A drone's legs are bent from round tube, and the tube's level top is bolted up under a thin, flat hub plate. Something has to fit between round and flat, and again between the tube and the bolt's head below.
- Datum: tube axis. The tube is 18 mm outside with a 1.5 mm wall.
- Plate underside: 14.48 mm above the axis. Screw heads 2.2 mm high stick down from it over the tube.
- One vertical M5 bolt passes through the tube at each place; its head is 8.5 mm across.
- Four places, each with a piece above and below; one design for both.
- A hard landing puts 205 N through each place, besides the bolt's clamping.
- Mud, spray and hosing. 1,600 a year.

A thin tube clamped under a bare bolt head would dent, so the piece must spread the force round it. I make it a thick washer: 16 mm 6061 bar, turned and drilled 5.5 mm, with a groove of 18 mm diameter milled across one end.

The groove wraps about 15 mm of the tube's width. The rim stops 5 mm from the tube's axis, so an upper and a lower piece stay 10 mm apart and the bolt always clamps the tube, never saddle on saddle.

The flat end is 14.48 mm from the axis, which leaves 5.5 mm between tube and plate. The 2.2 mm screw heads clear the tube by about 3 mm. The lower piece only has to seat a bolt head, so it could be shorter, but one shape means one set-up and no mix-ups. The flat end has a 0.5 mm chamfer.

CAD program (CadQuery, mm):

```python
"""Saddle. A washer hollowed to the hoop, whose axis is x."""

import cadquery as cq

ARM_Z = 625
PLATE_T = 1.52
HUB_GAP = 48
HUB_FLOOR = ARM_Z - HUB_GAP / 2
HUB_BOTTOM = HUB_FLOOR - PLATE_T
LEG_D = 18
HOOP_Z = 585
SADDLE_D = 16
SADDLE_RIM = 5
CLEAR = {3: 3.4, 4: 4.5, 5: 5.5}

SADDLE_H = HUB_BOTTOM - HOOP_Z

hoop = cq.Workplane("YZ").circle(LEG_D / 2).extrude(SADDLE_D, both=True)

saddle = (
    cq.Workplane("XY", origin=(0, 0, SADDLE_RIM))
    .circle(SADDLE_D / 2)
    .extrude(SADDLE_H - SADDLE_RIM)
    .faces(">Z")
    .chamfer(0.5)
    .faces(">Z")
    .workplane()
    .hole(CLEAR[5])
    .cut(hoop)
)

result = saddle
```
